A seal is needed between the base and the lid of a motor's terminal box, which is opened for wiring and must then withstand water jets. Both parts are 85 x 54 mm in plan. The base's rim offers a flat band 3.4 mm wide along its edge. At each corner a metal pad, taking up 7 mm from both sides, surrounds an M4 screw at (±38.5, ±23) from the middle and holds the lid 0.8 mm above the rim; the band runs round the pads on the inside. The pads must stay bare, since they carry the earth current. We need 3,000 a year.

The pads fix the gap at 0.8 mm, so a 1 mm sheet is squeezed by 20% however hard the screws are turned. Nitrile sheet with adhesive on one side stays on the base when the lid comes off.

The strip is 3.2 mm wide and starts 0.2 mm in from the box's edge, so it uses nearly the whole band. At each corner it turns inward round the pad, 0.2 mm clear of it. The rubber therefore bulges against the pad's side, not over its bare top, and spoils neither the stop nor the earth path. The four screws end up outside the sealed line, so water that runs down a thread doesn't reach the terminals.

It is one closed frame, 84.6 x 53.6 mm overall, cut on a steel-rule die. A joint-free ring has no ends that could part at a corner.

CAD program (OpenSCAD, mm):

```openscad
// Lid gasket.

$fn = 96;

BOX_L = 85;
BOX_W = 54;
GASKET_T = 1;
GASKET_W = 3.2;
CORNER_PAD = 7;

module rounded_square(size, r) {
    offset(r = r)
        square(size - 2 * r, center = true);
}

// The box's plan, set in from its sides and cut back round the four lid screws.
module box_plan(inset, corner_cut, radius = 0.5) {
    offset(r = radius)
        offset(delta = -radius)
            difference() {
                square([BOX_L - 2 * inset, BOX_W - 2 * inset], center = true);
                for (x = [-1, 1], y = [-1, 1])
                    translate([x * BOX_L / 2, y * BOX_W / 2])
                        rounded_square(2 * corner_cut, corner_cut - max(4, inset + radius + 0.1));
            }
}

linear_extrude(height = GASKET_T)
    difference() {
        box_plan(0.2, CORNER_PAD + 0.2);
        box_plan(0.2 + GASKET_W, CORNER_PAD + 0.2 + GASKET_W);
    }
```
